Two neighbouring screw terminals on a drive's barrier strip must be joined at the factory, so that the built-in 40 ohm braking resistor is in circuit. A user with an outside resistor removes the joint with a screwdriver.

Datum: midway between the two screws, on the terminals' floor.
- Screws: M3, 8.5 mm apart, heads 5.6 mm across.
- Between them: a barrier 1.2 mm thick and 4.6 mm high.
- Each terminal's pocket is 7.3 mm wide and ends in a wall 6.5 mm to the right of the screws. Wires come from the left.
- A plastic cover lies 7.1 mm above the floor.

It carries pulses of 10 A, under 1 A on average, at up to 400 V. Keep the bare metal as far from the wiring side as you can. 50,000 are needed yearly.

The barrier can't be cut, so the link has to climb over it. I let it do so on the right, away from the wires and the hands that fit them.

It is an angle of 0.8 brass. Two feet, each 6 wide with a 3.2 hole, lie under the screws. They run 6 to the right, 0.5 short of the wall, and turn up there. The upright's inner face stands 5.2 from the screws, so the heads turn freely.

A slot 2.5 wide parts the feet and goes up to 4.8, which clears the 4.6 barrier. Above it a bridge 2 high joins them, and its top at 6.8 stays 0.3 under the cover. Its section is 2 × 0.8 = 1.6 mm², so 10 A makes about 6 A/mm², and only in pulses.

The bridge stands 6.8 - 4.6 = 2.2 above the barrier, so with the cover off a finger can touch it, at up to 400 V. The cover may come off only when the supply is off and the drive's charge lamp is out. Even then nothing is touched until a meter, held to the terminals, shows that the drive's capacitors have run down. The cover goes back on before the supply does.

Brass conducts well and bends at an inner radius of one thickness without cracking. The blank is pierced and cut in a die, bent once, and nickel plated so that the contacts stay clean.

The part in build123d (millimetres):

```python
"""Terminal link. Joins P and D for the built-in braking resistor. Its bridge crosses over the barrier on the right of the screws, and is out of a finger's reach only while the cover is on."""

import math
from build123d import *

TERMINAL_PITCH = 8.5
LINK_T, LINK_LEG, LINK_REACH, LINK_H, LINK_BRIDGE = 0.8, 6, 6, 6.8, 2


def side(x):
    """The plane of y and z at x; it faces right."""
    return Plane.YZ.offset(x)


def panels(plane, limits, r=0):
    """Rectangles, each given by (a0, a1, b0, b1) in the plane."""
    with BuildSketch(plane) as sketch:
        for a0, a1, b0, b1 in limits:
            with Locations(((a0 + a1) / 2, (b0 + b1) / 2)):
                RectangleRounded(a1 - a0, b1 - b0, r) if r else Rectangle(a1 - a0, b1 - b0)
    return sketch.sketch


def panel(plane, limits, r=0):
    return panels(plane, [limits], r)


def discs(plane, centres, d):
    with BuildSketch(plane) as sketch:
        with Locations(*centres):
            Circle(d / 2)
    return sketch.sketch


half = TERMINAL_PITCH / 2
with BuildPart() as link:
    with BuildSketch(Plane.XZ) as angle:
        Polygon((-LINK_LEG / 2, 0), (LINK_REACH, 0), (LINK_REACH, LINK_H), (LINK_REACH - LINK_T, LINK_H), (LINK_REACH - LINK_T, LINK_T), (-LINK_LEG / 2, LINK_T), align=None)
        for corner, r in (((LINK_REACH, 0), 2 * LINK_T), ((LINK_REACH - LINK_T, LINK_T), LINK_T)):
            fillet([v for v in angle.vertices() if math.dist((v.X, v.Y), corner) < 0.01], r)
    extrude(amount=half + LINK_LEG / 2, both=True)
    extrude(panel(side(-LINK_LEG), (LINK_LEG / 2 - half, half - LINK_LEG / 2, -1, LINK_H - LINK_BRIDGE), LINK_T / 2), LINK_LEG + LINK_REACH, mode=Mode.SUBTRACT)
    extrude(discs(Plane.XY, [(0, s * half) for s in (1, -1)], 3.2), LINK_T, mode=Mode.SUBTRACT)

result = link.part
```
